Please design the plate that holds a NEMA 23 motor on the end of a ball screw slide. Everything is measured from the screw's axis and from the end face of the slide's profile.

The profile is 42 wide and its underside lies 47 below the axis. That underside sits on a table, and nothing may reach below it. The end face offers two M5 threads, 14 deep, 20 apart and 38.5 below the axis. Two 3 mm dowels stand 3 out of it, 16 apart and 44 below.

The motor has a 56.4 mm square face, four holes on a 47.14 mm square, a pilot of 38.1 × 1.6 and a shaft 21 long. It weighs 0.7 kg and gives 1.2 N m. A coupling of 30 mm diameter stands 4 mm out of the profile's end on three slides in four; on the fourth, a shorter one, it ends 2 mm inside. The shaft must fill its last 12.5 mm. Motors get changed on site. 1,600 a year.

Thickness comes first. The motor's pilot must clear the coupling, which needs more than 5.6 mm, and the shaft must still fill the hub, which allows 12.5. At 10 mm both hold on the three longer slides, and the M4 threads for the motor are deep enough. On the short slide the shaft fills only 9 mm of the hub, 3.5 too little. A plate of 6.5 would cure that but leave just 1.3 under the sunk M5 heads. So the designer of the short slide's screw is asked for a drive end 6 mm longer, 18.5 instead of 12.5, with the coupling set 6 further out, where it stands 4 out like the others. The motor's hub then begins 8.5 inside the profile's end and the shaft reaches 11 in, so it fills the hub there too. The plate stays 10 thick on all four slides and counts on that longer drive end.

The plate is milled from 6061-T6 flat bar, 58 wide, and reaches 29 above the axis. A through bore of 38.2 takes the pilot and lets the coupling pass. It is finished in one set-up with the dowels' hole and slot and the face that lies on the profile, so the motor lands on the screw's axis without adjustment. The second dowel's slot is 0.5 longer than wide and takes up any error in their distance.

The plate has its own two M5 screws, clear of the motor, so it stays on when a motor is changed. Their heads are sunk 5.2 deep. The lower edge stops 0.3 short of the profile's underside, which alone touches the table.

CAD program (CadQuery, mm):

```python
"""Motor plate. The face at z = 0 lies on the profile's end; the other is a NEMA 23 face.
y = 0 is the profile's underside, 47 below the screw's axis."""

import cadquery as cq

AXIS_H = 47  # screw axis above the profile's underside
EDGE = 0.5  # edge breaks and lead-ins
CLEAR = {3: 3.4, 4: 4.5, 5: 5.5}
DOWEL_D = 3
DOWEL_DEEP = 3.5
DOWEL_SLOT = 0.5  # the slot points at the hole and is so much longer than wide: it takes up the scatter of their distance
REAM_STOCK, REAM_RUN = 0.2, 0.5  # the drill is so much smaller than the reamer, and goes so much deeper
PORT_SPAN = 20
PORT_H = 8.5
PORTS = [(side * PORT_SPAN / 2, PORT_H) for side in (-1, 1)]
PLATE_DOWELS = [(side * 8, 3) for side in (-1, 1)]  # in each end; they set the plate's bore on the screw's axis
PLATE_T = 10
PLATE_CORNER = 1.5
PLATE_LIFT = 0.3  # the lower edge stops so far short of the profile's underside, which alone seats on the table
M5_BORE_D, M5_BORE_DEEP = 10, 5.2
MOTOR_PLATE_W = 58
MOTOR_PLATE_H = AXIS_H + MOTOR_PLATE_W / 2
PILOT_BORE = 38.2  # for the NEMA 23 pilot
MOTOR_HOLES = 47.14


def plate_corners(width, height, lift=0):
    right = [(width / 2, lift), (width / 2, height - PLATE_CORNER), (width / 2 - PLATE_CORNER, height)]
    return right + [(-x, y) for x, y in right[::-1]]


plate = (
    cq.Workplane("XY")
    .polyline(plate_corners(MOTOR_PLATE_W, MOTOR_PLATE_H, PLATE_LIFT))
    .close()
    .extrude(PLATE_T)
    .edges("#Z")
    .chamfer(EDGE)
)

# pilot bore with its lead-in
plate = plate.faces(">Z").workplane(origin=(0, AXIS_H, PLATE_T)).hole(PILOT_BORE)
plate = plate.faces(">Z").edges("%CIRCLE").chamfer(EDGE)

# motor screws
plate = (
    plate.faces(">Z")
    .workplane(origin=(0, AXIS_H, PLATE_T))
    .rarray(MOTOR_HOLES, MOTOR_HOLES, 2, 2)
    .hole(4)
)

# a pair of dowels: a blind hole at the first place, and at the second a slot along x
plate = (
    plate.faces("<Z")
    .workplane(origin=(*PLATE_DOWELS[0], 0))
    .cboreHole(DOWEL_D - REAM_STOCK, DOWEL_D, DOWEL_DEEP, DOWEL_DEEP + REAM_RUN)
)
plate = (
    plate.faces("<Z")
    .workplane(origin=(*PLATE_DOWELS[1], 0))
    .slot2D(DOWEL_SLOT + DOWEL_D, DOWEL_D)
    .cutBlind(-DOWEL_DEEP)
)

# screws into the profile's ports
plate = (
    plate.faces(">Z")
    .workplane(origin=(0, 0, PLATE_T))
    .pushPoints(PORTS)
    .cboreHole(CLEAR[5], M5_BORE_D, M5_BORE_DEEP)
)

result = plate
```
